A walking figure will later stand on a platform with holding magnets. The feet are plastic, so each needs something under it that the magnets can grip. Please design that piece; we need four a year.

Datum: the ankle axis, x forward. The sole is flat and at least 52 mm wide where you work. It has two M3 threaded inserts on its centre line, at x = 28 and x = 58. A rubber heel pad ends at x = -5 and a toe pad begins at x = 78. Both are 3 mm thick and carry the figure; your piece must not touch the floor, screws included. The magnets' pull isn't settled, so use the area there is. The feet swing with every step, so keep it light. Indoor use, but handled with damp hands.

The magnets need steel, so this is a flat plate of S235, laser-cut, drilled, countersunk, blackened and then waxed against rust. The blackening alone would soon rust under damp hands, so the wax must be renewed when it has worn off.

It measures 76 x 46 mm, which fills the space between the pads but for 3 mm at the heel and 4 mm at the toe. The thickness has limits on both sides. A 3 mm plate would be level with the pads and touch the floor. A 90° countersink from 7 mm down to the 3.4 mm hole is 1.8 mm deep, so thinner sheet than that could not sink the M3 heads. Sheet of 2.28 mm leaves 0.7 mm to the floor and half a millimetre of straight hole under the cone. The plate weighs about 62 g. Corners have a 5 mm radius.

CAD program (CadQuery, mm):

```python
"""Sole plate. x = 0 lies under the ankle axis; z = 0 is the plate's underside, into which the screws' heads are sunk."""

import cadquery as cq

SOLE_PLATE = (-2, 74, 23)
SOLE_SCREWS = (28, 58)
SOLE_T = 2.28
SOLE_SINK = 7
CLEAR = {2: 2.4, 2.2: 2.6, 2.5: 2.9, 2.9: 3.4, 3: 3.4, 4: 4.5, 5: 5.5, 6: 6.6}


def make_sole_plate():
    start, end, half = SOLE_PLATE
    return (
        cq.Workplane("XY", origin=(start, 0, 0))
        .box(end - start, 2 * half, SOLE_T, centered=(False, True, False))
        .edges("|Z")
        .fillet(5)
        .faces("<Z")
        .workplane(origin=(0, 0, 0))
        .pushPoints([(x, 0) for x in SOLE_SCREWS])
        .cskHole(CLEAR[3], SOLE_SINK, 90)
    )


result = make_sole_plate()
```
